- Two straps hold a gas valve pack down in its cradles on an underwater vehicle.
- The pack is an oil-filled acetal cylinder, 170 mm across and 290 mm long, weighing 8 kg.
- Datum: the pack's axis. Each cradle is 25 mm thick, and its top face lies 1 mm below the axis. It has an M8 thread 20 mm deep at 112 mm to each side. M8 x 35 screws are in stock.
- A gas fitting, 18 mm across, rises from the pack 30 mm from the middle of one strap.
- Snatch of 3 g in any direction: 240 N on the pack.
- The strap must draw tight, and come off with one key when the pack is serviced.
- Seawater to 1,500 m, −10 to 40 °C on deck.
- Make two a year.

Since the pack is acetal, the strap is too. Both then shrink alike under pressure and in the cold, and the grip changes little. It is milled from 25 mm sheet, as thick as the cradle, and clears the gas fitting by 30 − 12.5 − 9 = 8.5 mm.

The arch is 15 mm thick round a 170 mm bore. The strap's lower face stops 1 mm above the axis. With the cradle 1 mm below it, a 2 mm gap remains for the screws to draw on.

A lug 16 mm thick at each side has a 9 mm hole, 112 mm out. The screw then crosses the gap and reaches 35 − 16 − 2 = 17 mm into the 20 mm thread. A 6.5 mm radius joins lug and arch, where the strap bends most.

In an upward snatch each screw holds 240 / 4 = 60 N. Along its axis only friction holds the pack, above and below. At a coefficient of 0.15 each screw must then keep a pull of 240 / (4 × 2 × 0.15) = 200 N. Tightened to 2 N·m, an M8 screw pulls about 2 / (0.2 × 0.008) = 1,250 N, which leaves ample room for the acetal to creep.

The model, in build123d:

```python
"""Pack strap. The pack's axis is z, and up is -y."""

from build123d import *

FLOOR_Z = 50
SADDLE_T = 25
CLAMP_GAP = 2
LUG_H = 16
PACK_AT = (-160, 20, 150)
PACK_D = 170
PACK_CRADLE = dict(bore=PACK_D, wall=15, screw=8, height=PACK_AT[2] - FLOOR_Z, foot=80)
CLEAR = {3: 3.4, 4: 4.5, 5: 5.5, 6: 6.6, 8: 9, 10: 11}
UP = (0, 0, 1)
FORE = (0, -1, 0)
UNDER = (Align.CENTER, Align.CENTER, Align.MAX)
SIDES = (-1, 1)


def spot(x, y, z, way=UP, across=None):
    """A place whose own z points along way."""
    return Location(Plane((x, y, z), x_dir=across, z_dir=way))


def drilled(d, depth):
    Cylinder(d / 2, depth, align=UNDER, mode=Mode.SUBTRACT)


def clamp_reach(clamp):
    """From a clamp's axis to its screws."""
    return clamp["bore"] / 2 + clamp["wall"] + 1.5 * clamp["screw"]


def strap(rings, screws, size):
    """The cap of a clamp over rings (x, bore, wall)."""
    left, right, top = min(screws) - 1.5 * size, max(screws) + 1.5 * size, -CLAMP_GAP / 2 - LUG_H
    with BuildPart() as cap:
        with BuildSketch() as face:
            for x, bore, wall in rings:
                with Locations((x, 0)):
                    Circle(bore / 2 + wall)
            with Locations((left, top)):
                Rectangle(right - left, -top, align=Align.MIN)
            with Locations((0, -CLAMP_GAP / 2)):
                Rectangle(1000, 500, align=(Align.CENTER, Align.MIN), mode=Mode.SUBTRACT)
            fillet([v for v in face.vertices() if abs(v.Y - top) < 0.01 and left + 1 < v.X < right - 1], 6.5)
            for x, bore, _ in rings:
                with Locations((x, 0)):
                    Circle(bore / 2, mode=Mode.SUBTRACT)
        extrude(amount=SADDLE_T / 2, both=True)
        with Locations(*[spot(x, top, 0, FORE) for x in screws]):
            drilled(CLEAR[size], LUG_H)
    return cap.part


clamp = PACK_CRADLE

result = strap([(0, clamp["bore"], clamp["wall"])], [s * clamp_reach(clamp) for s in SIDES], clamp["screw"])
```
